Job: when a rover's battery door is shut, this part on its inner face keeps three batteries from hopping out of their tray. It also has to stop anyone from shutting the door on a battery put in back to front.

Distances in mm, from the door's inner face and from the batteries' top:

- The batteries' near ends are 6 from the door; they are 65 wide, at the centre line and 68 to each side.
- A sill 3 high holds each battery's near end, so that end must never rise by 3. A webbing tab, 0.5 thick, lies on top.
- On a reversed battery, bare live terminals stand 19 to 27 from the door, 22 to each side of its middle and 6 high.
- The latch's nut begins 5.9 above the batteries' top.
- In a 3 g bump each battery pushes up with 36 N.
- The door is 2 mm sheet and may be drilled.
- Quantity: 200 a year.

A reversed battery brings bare terminals against this part, and on the middle battery it touches both at once. Metal would short them, so it is ABS: 2 mm sheet, laser-cut and bent hot over a form. No mould is needed.

It is an angle, 150 mm long. The shelf reaches 25 mm from the door with its underside 2 mm above the batteries. With the webbing tab under it, a battery can rise 1.5 mm, less than the 3 mm sill. The same reach overlaps a reversed battery's terminals by 6 mm, and as these are 6 mm high, the door can't close.

The shelf's top is 4 mm above the batteries and clears the latch's nut. If all three push at the very edge, 108 N x 25 mm on a section modulus of 100 mm³ gives 27 MPa, below the roughly 40 MPa that ABS bears. The leg, 20 mm high, fits in the 6 mm gap behind the door and takes three rivets.

The part in build123d (millimetres):

```python
"""Door rib. x runs from the door towards the batteries, z up. The door's inner face is at x = -180, the batteries' top at z = 181 and the centre line at y = 0."""

from build123d import *

SHEET = 2
BEND_R = 2
RIVET_HOLE = 3.2
TUB_REAR = -182
TUB_Z = 76
FLOOR_Z = TUB_Z + SHEET
BATTERY = (151, 65, 94)
BATTERY_PITCH = 68
TRAY_FLOOR = 9
BAYS = (-BATTERY_PITCH, 0, BATTERY_PITCH)
BATTERY_Z = FLOOR_Z + TRAY_FLOOR
BATTERY_TOP = BATTERY_Z + BATTERY[2]
FINGER_Z = BATTERY_TOP + 2
DOOR_RIB = (150, 25, 20)
RIB_RIVET_Z = 172


def inset(points, t):
    """The line that runs t to the left of an open polyline."""
    ways = [(Vector(b) - Vector(a)).normalized() for a, b in zip(points, points[1:])]
    lefts = [Vector(-w.Y, w.X) for w in ways]
    shifted = [Vector(p) + (m + n) * (t / (1 + m.dot(n))) for p, m, n in zip(points, lefts[:1] + lefts, lefts + lefts[-1:])]
    return [(p.X, p.Y) for p in shifted]


def folded(points, plane, t=SHEET, r=BEND_R):
    """Section of a sheet that lies to the left of a polyline and is bent at its corners."""
    inner = inset(points, t)
    with BuildSketch(plane) as section:
        Polygon(*points, *inner[::-1], align=None)
        for a, b, c, d in zip(points, points[1:], points[2:], inner[1:]):
            left = (Vector(b) - Vector(a)).cross(Vector(c) - Vector(b)).Z > 0
            fillet(section.vertices().sort_by_distance((*b, 0))[0], r + t * left)
            fillet(section.vertices().sort_by_distance((*d, 0))[0], r + t * (not left))
    return section.sketch


def circles(plane, centres, d):
    with BuildSketch(plane) as pattern:
        with Locations(*centres):
            Circle(d / 2)
    return pattern.sketch


(length, depth, height), x, top = DOOR_RIB, TUB_REAR + SHEET, FINGER_Z + SHEET
with BuildPart() as rib:
    extrude(folded([(x + depth, top), (x, top), (x, top - height)], Plane.XZ), length / 2, both=True)
    extrude(circles(Plane.YZ.offset(x), [(y, RIB_RIVET_Z) for y in BAYS], RIVET_HOLE), SHEET, mode=Mode.SUBTRACT)

result = rib.part
```
